- The bearing on which a floor squeegee swings 15° each way, always wet and never greased.
- It turns on a stainless shoulder screw, 16 mm across and 30 mm long, hanging head down (24 mm head) from a steel foot. Datum: the foot's underside.
- It carries a 5 mm steel plate with a 30.3 mm bore, whose top is 1 mm below the datum. Three M5 threads in the plate lie on a 44 mm circle.
- Raised, the squeegee weighs 8 kg and tilts the bearing with 12 N m. Caught on a post, it pulls sideways with 1,000 N.
- Needed: 300 a year.

Slow, small swings in dirty water suit a plain plastic bearing that needs no grease. Acetal takes up little water, so its bore stays in size, and it turns cleanly from rod.

The hub uses the screw's full length: 29.8 mm on a 30 mm shoulder, so it has 0.2 mm of end play and can't be clamped. The bore is 16.1 mm. A 1,000 N pull gives 1,000 / (16 × 29.8) = 2.1 MPa, plus 4.9 at the top, as the plate sits 11.5 mm above mid-length. The raised tilt gives 6 × 12,000 / (16 × 29.8²) = 5 MPa at the ends. Both are low for acetal.

The 30 mm body centres the plate's bore. A flange 60 mm across and 7 mm thick lies under the plate and bears the squeegee's weight. Raised, that weight (78 N) acts about 150 mm off the axis, far outside the flange, so the screws hold down the plate's other side: at most (12,000 − 78 × 30) / (30 + 22) = 186 N on one, which is little for an M5. Three 5.5 mm holes take M5 screws from below. Bore and flange are cut in one chucking, so they run square.

The model, in CadQuery:

```python
"""Swing hub. The swing's plain bearing, drawn the way up it is fitted. z = 0 is the floor; the foot's underside, the brief's datum, is z = 64 (FOOT_Z)."""

import cadquery as cq

CLEAR = {3: 3.4, 4: 4.5, 5: 5.5, 6: 6.6, 8: 9, 10: 11, 12: 13}  # clearance holes
THICK = 5
TOP_PLATE_Z = 50
TOP_PLATE_T = 8
SQUEEGEE_Z = TOP_PLATE_Z + TOP_PLATE_T
SWING_D = 16
FOOT_Z = SQUEEGEE_Z + THICK + 1

SWING_SCREWS = cq.Workplane("XY", origin=(0, 0, SQUEEGEE_Z)).polarArray(22, 30, 360, 3)
SWING_L, SWING_FLANGE_T = 30, 7


def swing_profile():
    top, bottom, under, r = FOOT_Z - 0.1, FOOT_Z - SWING_L + 0.1, SQUEEGEE_Z - SWING_FLANGE_T, SWING_D / 2 + 0.05
    return [(r, bottom), (14.5, bottom), (15, bottom + 0.5), (15, under), (30, under), (30, SQUEEGEE_Z), (15, SQUEEGEE_Z), (15, top - 0.5), (14.5, top), (r, top)]


piece = cq.Workplane("XZ").polyline(swing_profile()).close().revolve(360, (0, 0, 0), (0, 1, 0))
piece = piece.cut(SWING_SCREWS.circle(CLEAR[5] / 2).extrude(SWING_FLANGE_T, both=True))

result = piece
```
